A pocket radio needs a back that its user lifts with a coin, at 30 N or less, to change the battery. With X from the control end, Y up from mid height and Z back from the joint, the front shell has an outline of X 9–104 by 86 mm plus X 0–36 by 69 mm, a 1.2 mm lip set in 1.2 mm and ending at Z 2.2, and four 10 mm wide spring barbs at X 30 and 83, with crests at Y ±41 and Z 10.5 and tips at Z 13.1. The battery spans X 52.7–101.2 and Y −37.65 to −11.15, with its back at Z 8.1 to 10.1, under a 20 by 12 by 8 mm foam pad that pushes with 2 N; the speaker at (70, 0) needs air, the antenna reaches Z 12.8, and 200,000 covers a year must stay within Z 20.

I mould the cover in black ABS with 2 mm walls and its back at Z 16.5, which leaves 1.7 mm over the antenna. The barbs need undercut catches, but a slide for each edge would cost more than it is worth. Instead, a narrow slot through the back, 10.8 mm long and 1.6 mm wide, lets a blade of the mould form each catch at Z 10. It overlaps the barb by 0.7 mm, and a ramp on the wall leads the barb up to it.

The rim is rebated to leave a 1 mm skirt with 0.2 mm of play round the lip, and a 35 degree lead-in finds it. A notch 14 mm wide in the bottom edge takes the coin.

Three 12 mm ribs guide the battery's inner side with 0.3 mm of play. The pad has a seat 0.5 mm deep over the middle of the battery. Seven slots, 30 by 1.6 mm, vent the speaker.

The model, in FreeCAD:

```python
"""Back cover."""

import FreeCAD as App
import Part
from FreeCAD import Vector
from math import radians, tan

HEIGHT, POD_HEIGHT, POD_OUT = 86, 69, 9
WIDTH = 104
WALL = 2
BACK_Z = 16.5
SEAM = 0.5  # half the groove between the shells
BACK_TAPER = 3
POD_TAPER = 2
DRAFT, RIB_DRAFT, SHUT_DRAFT = 1, 0.6, 3
CORNER_R, EDGE_R, INSIDE_R = 1.6, 1, 0.6
SKIRT = 1
LIP_Z = 2.2
LIP_PLAY = 0.2
LEAD_H = 0.6
LEAD_ANGLE = 35
RIB, RIB_ROOT, RIB_R = 1.2, 1.4, 0.3
FOOT_XS, FOOT_W, FOOT_Y = (14, 99), 2.4, HEIGHT / 2 + 0.1
CEILING_Z = BACK_Z - WALL
SPINE_X = 36
TAB_XS = (30, 83)
TAB_W = 10
TAB_Y = 40.1
BARB = 0.9
CATCH_Y, CATCH_Z = TAB_Y + LIP_PLAY, 10  # the cover's edge on which a barb bears
CATCH_W, CATCH_D, COIN_W = TAB_W + 0.8, 1.2, 14
COIN_X = sum(TAB_XS) / 2
SPEAKER_X = (SPINE_X + WIDTH) / 2
SLOT_W = 1.6
SLOT_PITCH = 3.6
VENT_Y, VENT_L, VENT_ROWS = 10, 30, 7
CELL_W = 26.5
CELL_BODY = 45.5
CELL_X = 101.2
CELL_Y = -24.4
CELL_PLAY = 0.3
CELL_MID_X, CELL_SIDES = CELL_X - CELL_BODY / 2, (CELL_Y - CELL_W / 2 - CELL_PLAY, CELL_Y + CELL_W / 2 + CELL_PLAY)
GUIDE_XS, GUIDE_L, GUIDE_H, GUIDE_LEAD = (62, 78, 94), 7, 12, 2
PAD_L = 20
PAD_W = 12
PAD_R = 2
PAD_SEAT = 0.5


def slope(height, angle):
    return abs(height) * tan(radians(angle))


def outline(centres, radius, z):
    """A closed wire of equal arcs and the lines between them, counter-clockwise from the lower right."""
    turn = 360 / len(centres)
    arcs = [
        Part.makeCircle(radius, Vector(x, y, z), Vector(0, 0, 1), i * turn - 90, (i + 1) * turn - 90)
        for i, (x, y) in enumerate(centres)
    ]
    edges = []
    for arc, following in zip(arcs, arcs[1:] + arcs[:1]):
        edges += [arc, Part.makeLine(arc.valueAt(arc.LastParameter), following.valueAt(following.FirstParameter))]
    return Part.Wire(edges)


def block(xs, ys, zs, taper, corner, draft=DRAFT):
    """A round-cornered block that narrows from zs[0] to zs[1]: by draft in X and by taper in Y."""
    sections = []
    for z in sorted(zs):
        in_x = corner + slope(z - zs[0], draft)
        in_y = corner + slope(z - zs[0], taper)
        left, right = xs[0] + in_x, xs[1] - in_x
        low, high = ys[0] + in_y, ys[1] - in_y
        sections.append(outline([(right, low), (right, high), (left, high), (left, low)], corner, z))
    return Part.makeLoft(sections, True, True)


def span(size, middle=0):
    return middle - size / 2, middle + size / 2


def seam_block(inset, zs, angle=0):
    """The case's outline at the seam, drawn in by inset; it narrows by angle from zs[0] to zs[1]."""
    main, pod = [
        block((start + inset, end - inset), span(height - 2 * inset), zs, angle, INSIDE_R, draft=angle)
        for start, end, height in ((POD_OUT, WIDTH, HEIGHT), (0, SPINE_X, POD_HEIGHT))
    ]
    return main.fuse(pod).removeSplitter()


def fins(corners, xs, width, zs):
    """A section in Y and Z, once at each of xs; the flanks are drafted from zs[0] to zs[1]."""
    points = [Vector(0, y, z) for y, z in corners]
    bar = Part.Face(Part.makePolygon(points + points[:1])).extrude(Vector(WIDTH, 0, 0))
    return Part.makeCompound(
        [bar.common(block(span(width, x), span(HEIGHT), zs, 0, RIB_R, draft=RIB_DRAFT)) for x in xs]
    )


def feet(seam_z, end_z):
    """Two low runners that level the sloping bottom of a shell."""
    return [block(span(FOOT_W, x), (-FOOT_Y, 2 * WALL - FOOT_Y), (seam_z, end_z), 0, RIB_R) for x in FOOT_XS]


def mirrored(shape):
    return shape.mirror(Vector(0, 0, 0), Vector(0, 1, 0))


def cover_outside():
    """The back cover's outer shape, solid."""
    body = block((POD_OUT, WIDTH), span(HEIGHT), (SEAM, BACK_Z), BACK_TAPER, CORNER_R)
    body = body.fuse(block((0, SPINE_X), span(POD_HEIGHT), (SEAM, BACK_Z), POD_TAPER, CORNER_R)).removeSplitter()
    back = max(body.Faces, key=lambda face: face.CenterOfMass.z)
    body = body.makeFillet(EDGE_R, back.Edges)
    for foot in feet(SEAM, BACK_Z - EDGE_R - 0.5):
        body = body.fuse(foot)
    # A narrow slot in the back ends in the catch for each barb
    far, depth = TAB_Y + BARB + 0.1, BACK_Z - CATCH_Z
    slots = fins([(far - CATCH_D, CATCH_Z), (far, CATCH_Z), (far + slope(depth, RIB_DRAFT), BACK_Z),
                  (far - CATCH_D - slope(depth, SHUT_DRAFT), BACK_Z)], TAB_XS, CATCH_W, (BACK_Z, SEAM))
    return body.cut(slots).cut(mirrored(slots))


cover = cover_outside()
for xs, height, taper in (((POD_OUT + WALL, WIDTH - WALL), HEIGHT, BACK_TAPER), ((WALL, SPINE_X), POD_HEIGHT, POD_TAPER)):
    cover = cover.cut(block(xs, span(height - 2 * WALL), (SEAM, CEILING_Z), taper, INSIDE_R))
cover = cover.removeSplitter()

# Rebate for the lip with a lead-in, and coin notch
cover = cover.cut(seam_block(SKIRT, (SEAM, LIP_Z)))
cover = cover.cut(seam_block(SKIRT - slope(LEAD_H, LEAD_ANGLE), (SEAM, SEAM + LEAD_H), LEAD_ANGLE))
cover = cover.cut(
    Part.makeBox(COIN_W, 2 * WALL, LIP_Z - SEAM, Vector(COIN_X - COIN_W / 2, -HEIGHT / 2 - WALL, SEAM))
)
cover = cover.removeSplitter()

# A ramp on the wall leads each barb up to its catch
wall_y = HEIGHT / 2 - WALL
ramps = fins([(wall_y, LIP_Z), (wall_y, CATCH_Z), (CATCH_Y, CATCH_Z)], TAB_XS, TAB_W, (CATCH_Z, SEAM))
cover = cover.fuse(ramps).fuse(mirrored(ramps)).removeSplitter()

# A shallow seat for the battery pad
cover = cover.cut(
    block(span(PAD_L + 1, CELL_MID_X), span(PAD_W + 1, CELL_Y), (CEILING_Z, CEILING_Z + PAD_SEAT), 0, PAD_R, draft=0)
)

# Sound slots, and three ribs with a lead-in that guide the battery's inner side
left, right = span(VENT_L - SLOT_W, SPEAKER_X)
for row in range(VENT_ROWS):
    y = VENT_Y + (row - (VENT_ROWS - 1) / 2) * SLOT_PITCH
    ends = [(right, y), (left, y)]
    cover = cover.cut(
        Part.makeLoft(
            [outline(ends, SLOT_W / 2, CEILING_Z), outline(ends, SLOT_W / 2 - slope(WALL, DRAFT), BACK_Z)], True, True
        )
    )
side, tip = CELL_SIDES[1], CEILING_Z - GUIDE_H
cover = cover.fuse(
    fins([(side, CEILING_Z), (side + slope(GUIDE_H, RIB_DRAFT), tip + GUIDE_LEAD), (side + RIB, tip), (side + 2 * RIB, tip),
          (side + GUIDE_L, CEILING_Z)], GUIDE_XS, RIB_ROOT, (CEILING_Z, SEAM))
)

result = cover.removeSplitter()
Part.show(result)
```
